A blower motor runs inside a gas-tight can, and its cable leaves through a bought connector in the lid. We need a seat for that connector; the lid itself, 4 mm of stainless 304, is too thin.

Datum is the lid's top face, where the connector's flange should lie. The flange is 36 mm square and 2 thick, with four 4.5 mm holes on a 38 mm circle, at its corners. Below it a round spigot, 20 mm across, reaches 12 mm down, and the motor's lead comes out of its end.

Up to 60 mm across is free in the lid, and 20 mm below it. The gas stays within 50 mbar of room pressure, but oxygen must stay in the parts per million, so no screw may open a way through. One per blower, 300 a year.

I weld a thick round seat into the lid, flush with its top. It is 12 mm thick, as long as the spigot, so 8 mm stand below the lid.

That depth lets the screw holes be blind. Four M4 threads, 6 mm deep, end in drill points about 8.4 mm down, with 3.6 mm of solid metal under them. Gas could then leave only along the spigot, where an O-ring of 20 x 2 mm lies. Its seat is a step at the mouth of the 20.2 mm bore, 1.52 mm deep, so the flange squeezes the ring by 24%.

The outside is 50 mm, which leaves 4 mm of metal beyond the threads and keeps the weld away from the seal. The flange's corners still reach about to the seat's edge, where a raised bead would hold them up and take the squeeze of 0.48 mm off the ring. Any weld on the top is therefore ground flush before the connector goes on.

It is turned from 304 bar, the lid's own material, for a sound weld. Bore and seal step are cut together, and the threads follow in a jig.

The model, in CadQuery:

```python
"""Feedthrough socket."""

from math import cos, radians, sin, tan
import cadquery as cq

FEED_SEAL = (20, 2)
GROOVE_W, GROOVE_DEPTH = 1.3, 0.76
SEAL_PLAY = 0.1
PITCH = {4: 0.7, 5: 0.8, 6: 1, 8: 1.25, 10: 1.5, 12: 1.75, 16: 2}
RUN_OUT, CUTTING_EDGE = 2, 59  # pitches of relief or core hole behind a thread; half a drill's point


def polar(r, angle):
    return r * cos(radians(angle)), r * sin(radians(angle))


def circle_of(d, n, start=0):
    return [polar(d / 2, start + 360 * k / n) for k in range(n)]


def tapped(d, depth):
    """A blind thread with its core hole, down z from the origin."""
    pitch = PITCH[d]
    core_r = (d - pitch) / 2
    core_depth = depth + RUN_OUT * pitch
    return (
        cq.Workplane("XZ")
        .polyline([
            (0, 0),
            (d / 2, 0),
            (d / 2, -depth),
            (core_r, -depth),
            (core_r, -core_depth),
            (0, -core_depth - core_r / tan(radians(CUTTING_EDGE))),
        ])
        .close()
        .revolve(360, (0, 0, 0), (0, 1, 0))
    )


FEED_SOCKET_D = 50
FEED_SOCKET_T = 12
FEED_SPIGOT = 20
FEED_SCREWS = circle_of(38, 4, 45)
FEED_TAP = 6

bore, cord = FEED_SEAL
thread = tapped(4, FEED_TAP).val()

result = (
    cq.Workplane("XY")
    .circle(FEED_SOCKET_D / 2)
    .circle(FEED_SPIGOT / 2 + SEAL_PLAY)
    .extrude(-FEED_SOCKET_T)
    # the seal's groove is open to the bore
    .faces(">Z")
    .workplane(origin=(0, 0, 0))
    .circle(bore / 2 + GROOVE_W * cord)
    .cutBlind(-GROOVE_DEPTH * cord)
    .faces(">Z")
    .workplane(origin=(0, 0, 0))
    .pushPoints(FEED_SCREWS)
    .eachpoint(lambda place: thread.moved(place), combine="cut")
)
```
